Under a mower's control box hangs a brass fuel tee, low down so that it stays flooded on a slope, and it needs a holder that also shields it when the machine backs into branches. The datum is the tee's fixing screw, an M5 that points rearward. The box's floor, a 2 mm steel sheet, is 115 mm above. The tee's hose tails lie 17 mm above the screw and reach 26 mm left and right; its 2 mm fixing lug ends 7 mm below the screw. A branch may press forward on the lower edge with 300 N. Wet grass and mud get there. 200 a year.

One flat plate can both hold the tee and stand behind it as a shield. It is laser-cut from 6 mm S235 and welded by its upper edge to the box's floor.

The plate is 90 mm wide at the top, where the bending is greatest, and narrows to about 68 mm at the bottom. At the height of the hose tails it still reaches some 10 mm past them on each side. It ends 14 mm below the screw, 7 mm lower than the lug, so a branch meets the plate first. The lower corners have a 10 mm radius and let branches slide off.

With 300 N at the lower edge, 129 mm from the weld, the root sees 39 N m. Its 90 x 6 mm section has 0.54 cm³, which gives 72 MPa. The floor's 2 mm sheet is the weaker side and dents first. The 6 mm also hold an M5 thread, so no nut is needed.

The model, in build123d:

```python
"""Tee guard."""

from functools import cache
from math import asin, atan2, cos, degrees, hypot, radians, sin
from build123d import *

CUT = Mode.SUBTRACT
SHEET = 2
CHEEK = 6
BOX_FLOOR = 400
TEE_AT = (-537, 0, 300)
TEE_SCREW = 17


def polar(r, angle, centre=(0, 0)):
    return centre[0] + r * cos(radians(angle)), centre[1] + r * sin(radians(angle))


def tangents(circles):
    """The straight runs of a band laid anticlockwise round (x, y, r); a negative r lies outside the band."""
    runs = []
    for (x, y, r), (u, v, q) in zip(circles, circles[1:] + circles[:1]):
        way = degrees(atan2(v - y, u - x) + asin((r - q) / hypot(u - x, v - y)))
        runs.append((polar(r, way - 90, (x, y)), polar(q, way - 90, (u, v)), way))
    return runs


def band(circles):
    """That band as a closed wire."""
    runs, edges = tangents(circles), []
    for (a, b, way), (c, _, _), (_, _, r) in zip(runs, runs[1:] + runs[:1], circles[1:] + circles[:1]):
        edges.append(Edge.make_line(a, b))
        if r:
            edges.append(Edge.make_tangent_arc(b, polar(1, way), c))
    return Wire(edges)


def outline(circles):
    with BuildSketch() as sketch:
        add(Face(band(circles)))
    return sketch.sketch


@cache
def make_tee_guard():
    """Hangs under the box, and carries the fuel tee; it is drawn about the tee's screw."""
    top = BOX_FLOOR - SHEET - TEE_AT[2] + TEE_SCREW
    with BuildPart() as guard:
        with BuildSketch(Plane.YZ):
            add(outline([(-45, top, 0), (-24, -4, 10), (24, -4, 10), (45, top, 0)]))
            Circle(5 / 2, mode=CUT)
        extrude(amount=-CHEEK)
    return guard.part


result = make_tee_guard()
```
